Belt-carrying beams hang on a driven shaft, each between two plates. The beam must stay free to swing while the shaft turns in it.

Positions are from the shaft's axis, along the beam:

- Shaft: 25 mm, with a ball bearing of 25 × 37 × 7 mm in each plate. The bearing's inner face lies flush with the beam's side, and a pulley boss or a spacer ring bears on its inner ring there.
- The inner ring is 28.8 mm across and must touch nothing that stands still.
- Beam: starts at 42 mm, is 50 mm tall, and takes M6 bolts at 74 and 114 mm.
- Goods pass 38 mm above the axis.
- A jammed belt loads each plate with 800 N along the beam; a blocked lift with 360 N across it.
- Wood dust. 600 a year.

This is a flat part with one accurate feature. I laser-cut it from 8 mm 6061-T6 plate and bore the bearing seat afterwards.

The seat is 36.985 mm in diameter and 7 mm deep, bored from the face that lies against the beam. A 1 mm lip with a 33 mm hole remains at the outside. It stops the outer ring and stays clear of the inner one. Two plates facing each other thus trap their bearings against the boss or spacers between them.

The plate is 52 mm tall, so it stays 12 mm below the goods, and its end is rounded about the shaft. It reaches 20 mm past the second bolt. Two 6.6 mm holes take the bolts.

Across the beam, 360 N × 74 mm gives 27 Nm at the first bolt, or about 7 MPa. Along it, 800 N on the 37 × 7 mm seat is 3 MPa.

The model, in build123d:

```python
"""Pivot plate."""

import math
from build123d import *

CLEAR = {4: 4.5, 5: 5.5, 6: 6.6, 8: 9, 10: 11, 12: 13.5, 16: 17.5, 18: 18.5}  # clearance holes
LEAD_IN = 0.5
BEARINGS = {"6202": (15, 21.4, 35, 11), "6005": (25, 32, 47, 12), "6805": (25, 28.8, 37, 7)}  # bore, over the inner ring, outside, width
METAL_GRIP = 0.015
PLATE_R = 26
PIVOT_T = 8
END_BOLT_Y = (74, 114)
ADD = Mode.ADD
CUT = Mode.SUBTRACT


def near(middle, size):
    return (middle - size / 2, middle + size / 2)


def outline(*points):
    """A face through points (u, v), with a radius at those given as (u, v, radius)."""
    if sum(a[0] * b[1] - a[1] * b[0] for a, b in zip(points, points[1:] + points[:1])) < 0:
        points = points[::-1]
    with BuildSketch() as face:
        Polygon(*[p[:2] for p in points], align=None)
        for radius in sorted({p[2] for p in points if len(p) > 2}):
            corners = [p for p in points if p[2:] == (radius,)]
            fillet([v for v in face.vertices() if any(math.dist((v.X, v.Y), p[:2]) < 0.001 for p in corners)], radius)
    return face.sketch


def prism(axis, face, span, mode=ADD):
    """Extrudes a face over span. Its u and v are the two other axes, in the order x, y, z."""
    plane, sense = {"x": (Plane.YZ, 1), "y": (Plane.XZ, -1), "z": (Plane.XY, 1)}[axis]
    extrude(plane.offset(sense * span[0]) * face, amount=sense * (span[1] - span[0]), dir=plane.z_dir, mode=mode)


def rounds(axis, spots, diameter, span, mode=ADD):
    with BuildSketch() as face:
        with Locations(*spots):
            Circle(diameter / 2)
    prism(axis, face.sketch, span, mode)


def holes(axis, spots, diameter, span):
    rounds(axis, spots, diameter, span, CUT)


def slots(axis, runs, width, span):
    """Slots, each between the two centres of a run."""
    with BuildSketch() as face:
        for a, b in runs:
            SlotCenterPoint((Vector(a) + Vector(b)) / 2, b, width)
    prism(axis, face.sketch, span, CUT)


def lead_in(axis, spots, diameter, face, way):
    """Chamfers the mouths of holes in the face at that place on the axis; way: 1 or -1, the side on which the air lies."""
    for spot in spots:
        at = Vector(*spot[:"xyz".index(axis)], face, *spot["xyz".index(axis):])
        plane = Plane(at, z_dir=[-way * (axis == other) for other in "xyz"])
        revolve(Plane(at, plane.x_dir, -plane.y_dir) * outline((0, 0), (diameter / 2 + LEAD_IN, 0), (diameter / 2, LEAD_IN), (0, LEAD_IN)), Axis(at, plane.z_dir), mode=CUT)


slot = 0

_, _, outside, width = BEARINGS["6805"]
end = END_BOLT_Y[1] + 20
with BuildPart() as plate:
    prism("x", outline((-PLATE_R, -PLATE_R, PLATE_R - 2), (end, -PLATE_R, 5), (end, PLATE_R, 5), (-PLATE_R, PLATE_R, PLATE_R - 2)), (0, PIVOT_T))
    holes("x", [(0, 0)], outside - 4, (0, PIVOT_T))
    holes("x", [(0, 0)], outside - METAL_GRIP, (0, width))
    lead_in("x", [(0, 0)], outside - METAL_GRIP, 0, -1)
    if slot:
        slots("x", [[(u, 0) for u in near(y, slot)] for y in END_BOLT_Y], CLEAR[6], (0, PIVOT_T))
    else:
        holes("x", [(y, 0) for y in END_BOLT_Y], CLEAR[6], (0, PIVOT_T))

result = plate.part
```
